Please design the side rail of a belt conveyor table. Two of them, 710 mm apart inside, hold the rollers' bearing blocks apart against the belt's pull, about 1,700 N on each rail.

Measure from the inner face of the drive roller's block, which the rail must meet. Three cross members join its inner side with centres at 348, 748 and 1,148 mm. Each has an M8 button screw in its end, whose head sits in the rail and is turned with a 5 mm key from outside. The tail roller's block has its face at 1,496 mm in use and at 1,466 mm when the belt is changed. An M8 x 60 bolt with a lock nut, its head against the block, must set it anywhere between. Plates and brackets also attach along the outer side.

The belt's edge runs 5 mm inside the rail. 20 a year, indoors.

The rail is a strut with many attachments, so it is sawn from anodised 45 x 45 profile with 10 mm slots. Plates and brackets then go anywhere along it without more drilling. Its section is about 930 mm², so 1,700 N gives about 2 MPa.

At 1,453 mm long it butts against the drive roller's block and takes the belt's pull directly. With the tail block drawn in to 1,466 mm, 13 mm remain, enough for the bolt's 5.3 mm head and the 6.8 mm nut.

The profile's core is tapped M8 at the tail end. In that position the bolt reaches about 52 mm in, so the thread is 55 mm deep instead of the usual 24.

Three 7 mm holes cross the rail 305, 705 and 1,105 mm from the tail end. They let the key through to the members' screws, whose heads lie in the inner slot.

CAD program (build123d, mm):

```python
"""Table rail, along z from its tail end; the drive roller's block meets it at z = 1453."""

import math
from functools import cache
from build123d import *

P = 45
SLOT = 10
LIP = 4.5
CORE = 6.8
KEYHOLE = 7
TABLE_X = (-705, 735)
MEMBER_X = (-400, 0, 400)
ROLLER_X = 780
BLOCK = (64, 60, 25)
TABLE_RAIL_END = ROLLER_X - BLOCK[0] / 2  # the belt draws the drive roller's blocks against the rails' ends
JACK_THREAD = 55
X, Y, Z = Vector(1, 0, 0), Vector(0, 1, 0), Vector(0, 0, 1)
ADD, CUT = Mode.ADD, Mode.SUBTRACT
FROM_BASE = (Align.CENTER, Align.CENTER, Align.MIN)


def both(half):
    return -half, half


def rods(d, points, way, length, mode=ADD):
    """A cylinder from each point along a way."""
    with Locations(*[Plane(Vector(p), z_dir=way) for p in points]):
        Cylinder(d / 2, length, align=FROM_BASE, mode=mode)


def holes(d, points, way, depth):
    rods(d, points, way, depth, CUT)


@cache
def profile_section(tall):
    """45 x 45, or 45 x 90 with its long side along y."""
    half, cell = P / 2, P / 2 * tall
    side = [(SLOT / 2, 1), (SLOT / 2, -LIP), (10.5, -LIP), (10.5, -10), (7.5, -13)]
    faces = [(0, half + cell, 0), (0, -half - cell, 180), *[(x, y, -math.copysign(90, x)) for x in both(half) for y in {-cell, cell}]]
    with BuildSketch() as sketch:
        RectangleRounded(P, P + 2 * cell, 3)
        for x, y, angle in faces:
            with Locations(Location((x, y), angle)):
                Polygon(*side, *[(-a, b) for a, b in side[::-1]], align=None, mode=CUT)
        with Locations(*[(x, y) for x in both(half - 6) for y in both(half + cell - 6)]):
            Rectangle(7, 7, mode=CUT)
        with Locations(*[(0, y) for y in {-cell, cell}]):
            Circle(CORE / 2, mode=CUT)
        if tall:
            quarter = [(20, 9.5), (11, 9.5), (7.5, 13)]
            upper = [*quarter, *[(-a, b) for a, b in quarter[::-1]]]
            Polygon(*upper, *[(-a, -b) for a, b in upper], align=None, mode=CUT)
    return sketch.sketch


length = TABLE_RAIL_END - TABLE_X[0]
tall = False
threads = [0]
keys_x = [(0, x - TABLE_X[0]) for x in MEMBER_X]
keys_y = ()
deep = JACK_THREAD

with BuildPart() as piece:
    extrude(profile_section(tall), length)
    for end in threads:
        holes(8, [(0, 0, end * length)], -Z if end else Z, deep)
    for y, z in keys_x:
        holes(KEYHOLE, [(-P, y, z)], X, 2 * P)
    for z in keys_y:
        holes(KEYHOLE, [(0, -2 * P, z)], Y, 4 * P)

result = piece.part
```
